A magnetic spring pulls on a slide with a constant 60 N through a coupling that must let the spring's rod find its own line, 0.5 mm to any side. An M5 button-head screw hangs in a cap, passes out through a 7.8 mm hole in the cap's 2.2 mm floor, and goes into the rod's end. There it has to be properly tight, yet the cap must stay free.

Taken from the face where the screw's head bears inside the cap, the rod's end lies at 8.2 mm, with a 2.5 mm lock nut against it. A spacer is wanted to carry the screw's tension between head and nut. 450 a year, in dry air.

What remains between head and nut is 8.2 − 2.5 = 5.7 mm, and that is the length. The screw clamps on this tube and not on the cap, whose 2.2 mm floor keeps 3.5 mm of free way.

For 0.5 mm of float in a 7.8 mm hole the outside is 6.8 mm. A 5.2 mm bore clears the M5 screw, so the wall is 0.8 mm and the section 15 mm². The spring pulls with only 60 N, so 2 kN of screw tension is plenty, and it presses the tube with 2,000/15 = 133 MPa. The screw should not be drawn much harder than that.

It is turned from stainless 303 bar and parted off. That steel cuts cleanly and needs no coating on a surface that rubs in the cap's hole.

The part in OpenSCAD (millimetres):

```openscad
// Coupling spacer.

$fn = 96;

COUPLING_HEIGHT = 25;  // from the coupling's foot on the slide to the end of the spring's rod
COUPLING_COLLAR = 8;
COUPLING_CAP_ROOM = 8.8;
COUPLING_SPACER = [6.8, 5.2];  // outside, bore: the screw is drawn tight on it, and leaves the cap free
LOCK_NUT = [8, 2.5];  // ISO 4035 M5
COUPLING_HEAD = COUPLING_COLLAR + COUPLING_CAP_ROOM;  // the spring draws the head against the cap
SPACER_LENGTH = COUPLING_HEIGHT - LOCK_NUT[1] - COUPLING_HEAD;

module spacer() {
    linear_extrude(SPACER_LENGTH)
        difference() {
            circle(d = COUPLING_SPACER[0]);
            circle(d = COUPLING_SPACER[1]);
        }
}

spacer();
```
